The palm-side housing of a powered hand, 300 a year. It covers the metal and takes knocks, but carries no grip load to the wrist.

Datum: centre of the palm's base; x across, y to the palm side, z to the fingers.
- Metal plate, front face y 2.5, ribs to y 6.4. M2 threads at (x, z) = (-17.5, 71.5) and (19.2, 70).
- Back shell: 1.5 mm wall, meeting this part along a line from y -13.6 at z 8 to y -1.5 at z 95. Its screw posts, Ø4.4, end at y 2.5 at (-33.3, 41) and (33.7, 38).
- Closed fingers need the space in front of y 9 above z 46.
- The thumb swivels about an axis along z at (x, y) = (-17.5, 11.5) on a Ø10 hub, in front of a metal face at x -24.2 to -10.6, z 14 to 33.5.
- Above that face, thumb wires must be reachable up to z 56.
- A 14 × 5 mm antenna sits inside, 7 mm from metal.
- Beside the metal face a flange, x -10.6 to 16 and z 14 to 33.5, has its front at y 6.6, level with the tips of four M3 screws. From x 10.5 it stands out to y 10.5, up to z 28.
- Four fingers pass through the top edge, at x -28.8, -9, 10.7 and 30. A rubber cuff covers the hand below z 10.5, and a Ø13.5 worm wheel turns on the thumb's axis up to z 11.
- A rubber pad is glued on the little finger's side, y -6 to 4 and z 15 to 56.

The shape is a free-form shell with windows, bosses and undercuts. At 300 a year I print it in PA12 powder, which needs no mould and survives drops better than a brittle resin.

The wall is 1.5 mm, and about 1.2 mm over the flat of the palm. There the outside lies at y 8 and the inside at y 6.8, which clears the plate's ribs by 0.4 mm and leaves the closed fingers their space. The flange beside the window is nearer: it has only 0.2 mm, less than the ±0.3 mm of a print, so a shell that touches there is scraped until it sits on its bosses. Below, the shell swells into the heel of the hand.

Four bosses rest on the level y 2.5, with 1.6 mm of nylon under each screw head. Two hold the shell to the plate; the other two clamp the back shell's posts.

The Ø4.9 hole round the post at (33.7, 38) sets the seam's course. With the seam at y -13 there, the hole would break out through the side wall, in a notch of about 3 × 0.8 mm. So the seam swings forward to y -9. There the outside lies at x 37.4 and the hole reaches x 36.15, which leaves about 1.2 mm of wall, and the post still slides in straight. The back shell has to end on the same line, about 4 mm further forward at this post, or a gap of that width stays open. I ask its designer to draw its edge through the points of SEAM in the program below.

Along the seam a tongue 0.9 mm thick reaches 1 mm behind the back shell's wall, so the edges can't step. One window lets the metal face and the thumb's hub through; above them it widens, for access to the wires. The antenna gets a small flat on the side wall, away from the plate.

The model, in build123d:

```python
"""Palm shell."""

import math
from bisect import bisect
from functools import cache
from itertools import accumulate
from build123d import *

KNUCKLE_Y = -8
FINGERS = {  # knuckle x, knuckle z, fan angle, proximal size, distal size
    "index": (-28.8, 86.5, -5, "Medium", "Long"),
    "middle": (-9, 87.5, 0, "Long", "Long"),
    "ring": (10.7, 86.5, 3.5, "Medium", "Long"),
    "little": (30, 83.7, 6, "Short", "Short"),
}
CLEAR = {1.6: 1.8, 2: 2.2, 2.5: 2.7, 3: 3.4}
PLAY = 0.1
BRACKET_FRONT = -KNUCKLE_Y
BRACKET_TOP = -7.6
SWING_AT = (-17.5, 11.5)
HATCH_X = (-29.6, -9.6)
HATCH_TOP = 55.6
HATCH_R = 1.5
SWIVEL_Z = (16.3, 22.5)
SWIVEL_R = 5
WHEEL_D = 13.5
CLUTCH_D = 2 * SWIVEL_R
BLOCK_X = (-24.2, 12)
BLOCK_Z = (1, 5.7, 14.3, 16)
GEARBOX_X = SWING_AT[0] + 6.9
CHASSIS_T, CHASSIS_FLANGE, BLOCK_SCREWS = 2.5, (6.6, 33.5), [(x, z) for x in (-7, 7.8) for z in (20, 29)]
LID_SCREWS, PALM_SCREWS = ((-33.3, 41), (33.7, 38)), ((-17.5, 71.5), (19.2, 70))
ANTENNA, ANTENNA_AT, ANTENNA_LEAN = (14, 5, 0.3), (-35.6, 2, 25), 12  # a foil on the shell's side wall, over 7 mm from the palm's metal
WALL = 1.5
PALM_ROWS = ((0.3, -22.8, 22.8, -22, 22, (2, 2), 0), (3, -26.2, 24.4, -22, 22, (2.6, 2.2), 0), (7, -30.3, 27.5, -22, 22, (3.3, 2.4), 0),
             (11, -33, 30.8, -22, 22, (3.5, 2.6), 0), (16, -35.3, 34, -22, 22, (3.5, 2.8), 0), (27, -38, 36.6, -22, 21, (3.5, 3), 0),
             (41, -39.6, 38.4, -22, 17, (3.7, 3.2), -1), (56, -40.5, 40, -22, 13, (4, 3.5), -2), (70, -40, 40, -21.5, 12, (4, 4.1), -3),
             (80, -39.2, 39.4, -20.3, 10, (4, 4.7), -4), (86, -38.3, 38.8, -19.1, 6, (4, 5), -5), (92, -37, 38, -17.8, 0, (4, 5), -7))
KNUCKLE_LINE = ((-44, 79), (-37.5, 85.3), (-34, 87.5), (-29, 88.2), (-20.5, 86.8), (-15, 88.8), (-9, 90), (-3.5, 88.9), (1.5, 87.3), (10, 87.8),
                (15.5, 86.6), (22, 84.1), (28, 83.9), (33.5, 83.4), (37.5, 80.8), (44, 72))
SEAM = ((-13.6, 8), (-12.6, 18), (-12.8, 29), (-9, 38), (-9, 46), (-8, 57), (-2, 70), (-1.5, 95))  # y, z: forward at z 38, to leave a wall outside the post's hole; the back shell has to end on the same line
CUFF_Z, SEAM_GAP = 10.5, 0.1
LIP_T, LIP_L, LIP_Z, LIP_GAP = 0.9, 2, (20, 70), (-14, -4)  # the shells' skirt behind the cuff, and the tongue behind their seam
KNUCKLE_EDGE = 1
PALM_FACE, PALM_SEAT, LEDGE_Z = 8, 4.1, 15.9
THENAR, HEEL_RAMP = (0, 15), (46, 17)  # where the palm's flat rises into the heel, along x and z
EDGE_PAD, EDGE_PAD_T, EDGE_PAD_Y = ((34.2, 15), (36.9, 22), (38.6, 34), (39.8, 45), (40.7, 56)), 1.3, (-6, 4)
COVER_BACK = -6.8
COVER_W = 13.8


def section(x, y0, y1, z0, z1, n, mid, slope, side):
    """The outline across X at x: y0 to y1 wide at height mid, z0 to z1 high. n: 2 an ellipse, 3 full, 6 nearly square; (above, below) if they differ. Both halves lean in from mid by slope, the draft."""
    y, half, edges = (y0 + y1) / 2, (y1 - y0) / 2, []
    for high, power in zip((z1 - mid, z0 - mid), n if isinstance(n, tuple) else (n, n)):
        if abs(high) < 1e-6:
            edges.append(Edge.make_line((x, y1, mid), (x, y0, mid)))
            continue
        lean = min(slope * abs(high), 0.6 * half)
        turns = [k * math.pi / 400 for k in range(401)]
        rise = [abs(math.sin(t)) ** (2 / power) if 0 < k < 400 else 0 for k, t in enumerate(turns)]
        fine = [Vector(x, y + (half - lean * r) * math.copysign(abs(math.cos(t)) ** (2 / power), math.cos(t)), mid + high * r) for t, r in zip(turns, rise)]
        run = [0, *accumulate((b - a).length for a, b in zip(fine, fine[1:]))]
        spots = [(bisect(run, s := run[-1] * k / 12) - 1, s) for k in range(1, 12)]
        points = [fine[0], *(fine[i] + (fine[i + 1] - fine[i]) * ((s - run[i]) / (run[i + 1] - run[i])) for i, s in spots), fine[-1]]
        ways = [Vector(0, -lean, way * high).normalized() * (run[-1] / 12) for way in (1, -1)]
        edges.append(Edge.make_spline(points, ways, parameters=list(range(13)), scale=False))
    return Wire([edges[side < 0], Edge.make_line((x, y0, mid), (x, y1, mid))] if side else edges)


def rounded(s, depth, how):
    """Rows that close the end s over depth: a "dome", a barrel about "y" or "z" (which narrows at its tip, for draft), or "flat" with an edge of that radius."""
    x, y0, y1, z0, z1, n, mid = s
    y, out = (y0 + y1) / 2, []
    for f in (0.12, 0.2, 0.3, 0.4, 0.5, 0.6, 0.7, 0.8, 0.87, 0.93, 0.97, 0.99, 1):
        fy, fz = {"dome": (f, f), "y": (1, f), "z": (f, 1 - (1 - f) ** 4 * 1.3), "flat": (1, 1)}[how]
        edge = abs(depth) * (1 - f) * (how == "flat")
        out.append((x + depth * (1 - math.sqrt(1 - f * f)), y + (y0 - y) * fy + edge, y + (y1 - y) * fy - edge, mid + (z0 - mid) * fz + edge, mid + (z1 - mid) * fz - edge, n, mid))
    return out


def even(rows):
    """Rows at even steps, on curves that pass through the given ones and never overshoot them: a loft through uneven sections bulges."""
    flat = [(*r[:5], *(r[5] if isinstance(r[5], tuple) else (r[5], r[5])), r[6]) for r in rows]
    steps = [math.hypot(b[0] - a[0], max(abs(v - u) for u, v in zip(a[1:5], b[1:5]))) for a, b in zip(flat, flat[1:])]
    rates = [[(v - u) / h for u, v in zip(a, b)] for a, b, h in zip(flat, flat[1:], steps)]
    slopes = [rates[0], *([2 * p * q / (p + q) if p * q > 0 else 0 for p, q in zip(a, b)] for a, b in zip(rates, rates[1:])), rates[-1]]
    out, count = [], min(max(round(sum(steps) / 15), 20), 40)
    for i in range(count):
        s, k = i * sum(steps) / (count - 1), 0
        while k < len(steps) - 1 and s > steps[k]:
            s, k = s - steps[k], k + 1
        t, h = s / steps[k], steps[k]
        r = [(1 + 2 * t) * (1 - t) ** 2 * a + t * (1 - t) ** 2 * h * p + t * t * (3 - 2 * t) * b + t * t * (t - 1) * h * q for a, b, p, q in zip(flat[k], flat[k + 1], slopes[k], slopes[k + 1])]
        out.append((*r[:5], (r[5], r[6]), r[7]))
    return out


def laid(rows, wall, start, end, past):
    rows = [(*r[:5], r[5] if len(r) > 5 else 2.5, r[6] if len(r) > 6 else (r[3] + r[4]) / 2) for r in rows]
    if wall:
        slope = lambda k, i: (rows[min(k + 1, len(rows) - 1)][i] - rows[max(k - 1, 0)][i]) / (rows[min(k + 1, len(rows) - 1)][0] - rows[max(k - 1, 0)][0])
        rows = [(r[0], *(r[i] + wall * math.hypot(1, slope(k, i)) * (1 if i % 2 else -1) for i in range(1, 5)), *r[5:]) for k, r in enumerate(rows)]
    for way, how in ((1, start), (-1, end)):
        first, rest = (rows[0], rows[1:]) if way > 0 else (rows[-1], rows[-2::-1])
        first = (first[0] + way * (wall if how else -past * bool(wall)), *first[1:])
        rows = ((rounded(first, way * max(how[0] - wall, 1), how[1]) if how else [first]) + rest)[::way]
    return even(rows)


def body(rows, wall=0.0, start=None, end=None, side=0, past=1.0, draft=1.5, at=Plane.XY):
    """A smooth solid along X through rows (x, y0, y1, z0, z1, n, mid); n and mid may be left off; mid = z0 (a flat bottom) is for solid bodies with square or dome ends only.
    start, end: (depth, "dome", "y", "z" or "flat") closes that end inside the first or last x, round or with an edge radius, and the next row lies further in than depth; None cuts it square and leaves it open.
    With wall: the room inside, which runs past an open end. side: 1 or -1 gives only what lies above or below mid; a room then reaches 1 past it, so that a half shell is the one less the other. at: where X, Y and Z lie."""
    rows = [(*r[:6], r[6] - side * bool(wall)) for r in laid(rows, wall, start, end, past)]
    near = [(rows[max(k - 1, 0)], rows[min(k + 1, len(rows) - 1)]) for k in range(len(rows))]
    steep = [min(math.hypot(1, max(abs(b[1] - a[1]), abs(b[2] - a[2])) / (b[0] - a[0])), 4) for a, b in near]
    return Solid.make_loft([at * section(*r, math.tan(math.radians(draft)) * s, side) for r, s in zip(rows, steep)])


@cache
def skin(rows, wall=0.0, start=None, end=None):
    """A sculpted body that stands along z."""
    return body(list(rows), wall, start, end, draft=0, at=Plane((0, 0, 0), (0, 0, 1), (0, 1, 0)))


Y = Vector(0, 1, 0)
Z = Vector(0, 0, 1)
LOW = (Align.CENTER, Align.CENTER, Align.MIN)
CUT, KEEP = Mode.SUBTRACT, Mode.INTERSECT
FAR = 120


def outline(plane, *corners):
    """A polygon; a third number rounds that corner."""
    with BuildSketch(plane) as sketch:
        with BuildLine():
            Polyline(*(c[:2] for c in corners), close=True)
        make_face()
        for u, v, radius in (c for c in corners if len(c) > 2):
            fillet(sketch.vertices().sort_by_distance((u, v, 0))[0], radius)
    return sketch.sketch


def curved(plane, curve, *corners, tangents=None):
    """A spline, closed by straight lines through the corners."""
    with BuildSketch(plane) as sketch:
        with BuildLine():
            Spline(*curve, tangents=tangents)
            Polyline(curve[-1], *corners, curve[0])
        make_face()
    return sketch.sketch


def brick(xs, ys, zs, mode=Mode.ADD):
    """A box between two values on each axis; one number is a centred width."""
    spans = [(-s / 2, s / 2) if isinstance(s, (int, float)) else sorted(s) for s in (xs, ys, zs)]
    with Locations(tuple(a for a, _ in spans)):
        Box(*(b - a for a, b in spans), align=Align.MIN, mode=mode)


def boss(at, way, d, length, mode=Mode.ADD):
    with Locations(Plane(at, z_dir=way)):
        Cylinder(d / 2, length, align=LOW, mode=mode)


def hole(at, way, d, depth=FAR):
    boss(at, way, d, depth, CUT)


def finger_frame(name):
    x, z, fan = FINGERS[name][:3]
    return Pos(x, KNUCKLE_Y, z) * Rot(0, fan, 0)


ANTENNA_FRAME = Pos(*ANTENNA_AT) * Rot(0, 90 - ANTENNA_LEAN, 0)


@cache
def palm_body(wall=0.0):
    """The palm's outside, or with a wall the room in it."""
    face = PALM_FACE - 0.8 * wall
    with BuildPart() as hollow:  # room for the thumb and the fingertips
        ramp = ((THENAR[0] + wall / 2, face), (THENAR[1] + 1.5 * wall, 24))
        extrude(curved(Plane.XY.offset(LEDGE_Z - 0.8 * wall), ramp, (-60, 24), (-60, face), tangents=((1, 0), (1, 1.6))), FAR, Z)
    with BuildPart() as palm:
        add(skin(PALM_ROWS, wall))
        line = [(x, z - 1.2 * wall) for x, z in KNUCKLE_LINE]
        extrude(curved(Plane.XZ, line, (44, FAR), (-44, FAR)), 40, both=True, mode=CUT)
        if not wall:
            fillet(palm.edges().filter_by(lambda edge: edge.bounding_box().min.Z > KNUCKLE_LINE[-1][1]), KNUCKLE_EDGE)
        ramp = ((face, HEEL_RAMP[0] - wall / 2), (24, HEEL_RAMP[1] - 1.6 * wall))
        extrude(curved(Plane.YZ, ramp, (24, FAR), (face, FAR), tangents=((0, -1), (1, -1.2))), 60, both=True, mode=CUT)
        add(hollow.part, mode=CUT)
    return palm.part


def outside(depth, top):
    """All that lies less than depth under the palm's skin, up to that height."""
    with BuildPart() as layer:
        brick(FAR, FAR, (CUFF_Z - LIP_L - 1, top))
        add(skin(PALM_ROWS, depth), mode=CUT)
    return layer.part


@cache
def palm_casing():
    """Both shells as one, with the fingers' openings."""
    with BuildPart() as skirt:
        add(outside(WALL + PLAY + LIP_T, CUFF_Z + WALL))
        brick(FAR, LIP_GAP, FAR, CUT)  # the motors' ends pass here
    with BuildPart() as room:
        add(palm_body(WALL))
        add(skirt.part, mode=CUT)
        for name in FINGERS:  # solid between the fingers, with a floor in front of the metal plate
            with Locations(finger_frame(name)):
                brick(25, (BRACKET_FRONT + CHASSIS_T + 0.3, 30), (BRACKET_TOP - 2, 20), CUT)
    with BuildPart() as casing:
        add(palm_body())
        add(room.part, mode=CUT)
        add(outside(WALL + PLAY, CUFF_Z), mode=CUT)
        brick(FAR, FAR, (-5, CUFF_Z - LIP_L), CUT)
        for name in FINGERS:
            with BuildSketch(Plane(finger_frame(name) * Pos(0, COVER_BACK - 1.6, BRACKET_TOP - 0.6))):
                RectangleRounded(COVER_W + 0.9, 40, 3, align=(Align.CENTER, Align.MIN))
            extrude(amount=20, mode=CUT)
    return casing.part


def back_side(gap):
    return curved(Plane.YZ, [(y + gap, z) for y, z in SEAM], (-40, SEAM[-1][1]), (-40, SEAM[0][1]))


def hatch_outline(y, play=0.0):
    (left, right), foot, top = HATCH_X, CHASSIS_FLANGE[1] + 2 * PLAY + play / 2, HATCH_TOP - play
    return outline(Plane.XZ.offset(-y), (left + play, foot, HATCH_R), (right - play, foot), (right - play, top, HATCH_R), (left + play, top, HATCH_R))


def edge_band(more=0.0, play=0.0):
    ends = [-play] + [0] * (len(EDGE_PAD) - 2) + [play]
    with BuildSketch(Plane.XZ.offset(play - EDGE_PAD_Y[0])) as sketch:
        with BuildLine():
            outer = Spline(*((x + more, z + e) for (x, z), e in zip(EDGE_PAD, ends)))
            inner = Spline(*((x - EDGE_PAD_T, z + e) for (x, z), e in zip(EDGE_PAD, ends)))
            Line(outer @ 0, inner @ 0)
            Line(outer @ 1, inner @ 1)
        make_face()
    return sketch.sketch


with BuildPart() as bosses:
    for x, z in LID_SCREWS + PALM_SCREWS:
        boss((x, CHASSIS_T, z), Y, 6.6, 12)
    with Locations(ANTENNA_FRAME):  # a flat for the antenna
        brick(ANTENNA[0] + 1, ANTENNA[1] + 1, (-4, 0))
    add(palm_body(WALL / 2), mode=KEEP)
with BuildPart() as tongue:
    add(skin(PALM_ROWS, WALL / 2))
    extrude(back_side(SEAM_GAP + PLAY), 60, both=True, mode=CUT)
    add(skin(PALM_ROWS, WALL + PLAY))
    brick(FAR, FAR, LIP_Z, KEEP)
    add(skin(PALM_ROWS, WALL + PLAY + LIP_T), mode=CUT)
    extrude(back_side(0.75 * LIP_L), 60, both=True, mode=KEEP)
    extrude(back_side(-LIP_L / 2), 60, both=True, mode=CUT)
sill = CHASSIS_FLANGE[1] + 2 * PLAY
with BuildPart() as shell:
    add(palm_casing())
    extrude(back_side(SEAM_GAP), 60, both=True, mode=CUT)
    add(tongue.part)
    add(bosses.part)
    for x, z in LID_SCREWS + PALM_SCREWS:
        hole((x, 0, z), Y, CLEAR[2] + 0.3)
        hole((x, PALM_SEAT, z), Y, 4.6)
    for x, z in LID_SCREWS:
        hole((x, CHASSIS_T, z), -Y, 4.9)
    for x, z in BLOCK_SCREWS:  # room for their tips
        hole((x, CHASSIS_FLANGE[0], z), Y, 4, 4 * PLAY)
    brick((BLOCK_X[0] - 2 * PLAY, GEARBOX_X + 1), (0, PALM_FACE + 2 * PLAY), (BLOCK_Z[2], sill), CUT)  # the metal face fills this window
    hole((*SWING_AT, BLOCK_Z[2]), Z, CLUTCH_D + 6 * PLAY, sill - BLOCK_Z[2])
    hole(SWING_AT, Z, WHEEL_D + 1, CUFF_Z + WALL + PLAY)  # the skirt clears the worm wheel
    brick([SWING_AT[0] + side * (SWIVEL_R + 2 * PLAY) for side in (1, -1)], (0, SWING_AT[1]), (BLOCK_Z[2], SWIVEL_Z[0]), CUT)
    extrude(hatch_outline(PALM_FACE - 2 * WALL), 3 * WALL, Y, mode=CUT)
    extrude(edge_band(3, PLAY), EDGE_PAD_Y[1] - EDGE_PAD_Y[0] + 2 * PLAY, Y, mode=CUT)

result = shell.part
```
